An electrician wires a wall-mounted unit from below, through an opening in its bottom plate. This part closes that opening and must come off with the cables connected.
- Datum: centreline x; depth from the rear face of the chassis.
- Opening: 134 wide, to depth 126.
- Threads in the bottom plate: M4 at x ±76, depths 28 and 110.
- Cable clamp: 96 wide, standing in the rear of the opening. At the plate's level its screw heads reach depth 38 when it is fully closed, and up to 7 more on thick cables. Five cables leave it downward and toward the wall.
- Room: 5 mm below the bottom plate, screw heads included.
- No gap may pass a 12.5 mm ball; removal only with a tool.
- It must be earthed through its fixings.
- Load: its own weight. Dry indoor air.
- 1,200 needed a year.

A flat plate does this, so it is laser-cut from 1.5 mm DC01 and powder-coated. Serrated washers under its screws bite through the coat for the earth contact.

The cables decide the shape. They leave toward the wall, so I cut a notch that is open to the rear; the hatch then drops away with every cable still clamped. The notch is 104 wide and reaches depth 47. That leaves 4 mm on each side of the clamp. Thick cables can bring its screw heads to depth 45, about 3 mm past the edge of a notch that is cut to depth 42 for the closed clamp alone. Depth 47 leaves 2 mm in front of the heads on thick cables and 9 when the clamp is closed; between the heads the slanting jaw then comes within 11 of the edge, so the ball can't pass.

The plate is 168 wide and runs from depth 6 to 135. It overlaps the opening by 17 at each side and 9 in front. Four 4.5 holes match the M4 threads, and the outer edge stays 8 from their centres. At 1.5 thick it leaves 3.5 mm for washers and low screw heads. The corners are rounded to 4, as hands work round them.

CAD program (CadQuery, mm):

```python
"""Terminal hatch."""

import cadquery as cq

PLATE_T = 1.5
HATCH_W, HATCH_R, HATCH_SCREW_X, HATCH_SCREW_DEPTHS = 168, 4, 76, (28, 110)
HATCH_REAR, HATCH_FRONT, HATCH_NOTCH_W, HATCH_NOTCH_FRONT = 6, 135, 104, 47  # the notch passes the cable clamp, on thick cables too
CLEARANCE = {3: 3.4, 4: 4.5, 5: 5.5, 6: 6.6, 10: 11}
HATCH_SCREWS = [(side * HATCH_SCREW_X, -depth) for depth in HATCH_SCREW_DEPTHS for side in (-1, 1)]

notch = cq.Workplane("XY").rect(HATCH_NOTCH_W, 2 * HATCH_NOTCH_FRONT).extrude(PLATE_T)

hatch = (
    cq.Workplane("XY")
    .center(0, -(HATCH_REAR + HATCH_FRONT) / 2)
    .rect(HATCH_W, HATCH_FRONT - HATCH_REAR)
    .extrude(PLATE_T)
    .cut(notch)
    .edges("|Z")
    .fillet(HATCH_R)
    .faces(">Z")
    .workplane(origin=(0, 0, 0))
    .pushPoints(HATCH_SCREWS)
    .hole(CLEARANCE[4])
)

result = hatch
```
